The back of a hospital cart's electronics cabinet needs a removable panel that carries two fans, lets air in and out, and keeps fingers away from the blades. With heights from the floor and y from the middle, the opening is 320 mm wide between the side covers, from the base at 170 to the deck's underside at 776, and the deck ends 12 mm short of the panel's outer face; the fans are 120 mm square with screws on a 105 mm square, at y ±65, height 665; an intake filter of 270 × 84 mm lies inside at height 235; and the shelves offer M4 threads 3 mm behind the outer face at y ±120, heights 295 and 553. It is wiped with disinfectant and often taken off; 150 are made a year.

Apart from its top edge the panel is flat, so it is routed and drilled from 3 mm ABS V0 and needs only a plain bending form. A laser would melt the edges of this plastic and give off hydrogen cyanide. The slots cost only cutting time.

- **Top edge:** bent hot over a form into a 20 mm lip. It closes the 12 mm between the outer face and the deck, and reaches 8 mm under the deck.
- **Width:** 318 mm leaves 1 mm a side, so the panel lifts off without rubbing.
- **Outlet:** nine slots before each fan, 52 to 92 mm long, follow the round blade area. Together they open about 80 cm².
- **Intake:** ten slots of 110 mm over the filter open about 65 cm².
- **Fingers:** every slot is 6 mm high, too narrow for an adult's finger.
- **Fixing:** four M4 clearance holes match the shelves' threads, and eight 5.2 mm holes take the fan screws. With the four screws out and the fans' plugs pulled, panel, fans and filter come away together.

The model, in CadQuery:

```python
"""Rear cover."""

import cadquery as cq

BASE_TOP = 170
TRIM_T = 2
WALL = 3  # formed ABS
COVER_BOTTOM, COVER_TOP = BASE_TOP + TRIM_T + 1, 776  # the lower edge stays 3 mm above the base
REAR_X = 275
REAR_HALF = 160
EDGE_R = 11
SHELF_ZS = (310, 430, 568)


def grid(w, h, at=(0, 0)):
    return [(at[0] + a * w / 2, at[1] + b * h / 2) for a in (-1, 1) for b in (-1, 1)]


CLEAR = {2.5: 2.9, 3: 3.4, 4: 4.5, 5: 5.5, 6: 6.6, 8: 9}
SHELF_SCREW_DROP = 15
REAR_SCREW_YS = (-120, 120)
FANS = [(y, 665) for y in (-65, 65)]
FAN_PITCH = 105
FAN_SCREWS = [at for fan in FANS for at in grid(FAN_PITCH, FAN_PITCH, fan)]
REAR_SCREWS = [(y, z - SHELF_SCREW_DROP) for z in SHELF_ZS[::2] for y in REAR_SCREW_YS]
REAR_LIP_X = 255
INTAKE_Z = 235


def rear_openings():
    slots = [(92 - 2.5 * k * k, (y, z + 12 * k)) for y, z in FANS for k in range(-4, 5)]
    slots += [(110, (y, INTAKE_Z + 12 * k)) for y, z in FANS for k in range(-2, 3)]
    wall = cq.Workplane("YZ", origin=(REAR_X - WALL, 0, 0))
    vents = wall
    for length, at in slots:
        vents = vents.moveTo(*at).rect(length, 6)
    vents = vents.extrude(WALL).edges("|X").fillet(2.5)
    fan_holes = wall.pushPoints(FAN_SCREWS).circle(5.2 / 2).extrude(WALL)
    screw_holes = wall.pushPoints(REAR_SCREWS).circle(CLEAR[4] / 2).extrude(WALL)
    return vents, fan_holes, screw_holes


cover = (
    cq.Workplane("XZ", origin=(0, REAR_HALF - 1, 0))
    .moveTo(REAR_X, COVER_BOTTOM)
    .lineTo(REAR_X, COVER_TOP - EDGE_R)
    .tangentArcPoint((-EDGE_R, EDGE_R))
    .lineTo(REAR_LIP_X, COVER_TOP)
    .lineTo(REAR_LIP_X, COVER_TOP - WALL)
    .lineTo(REAR_X - EDGE_R, COVER_TOP - WALL)
    .tangentArcPoint((EDGE_R - WALL, WALL - EDGE_R))
    .lineTo(REAR_X - WALL, COVER_BOTTOM)
    .close()
    .extrude(2 * REAR_HALF - 2)
)
for opening in rear_openings():
    cover = cover.cut(opening)

result = cover
```
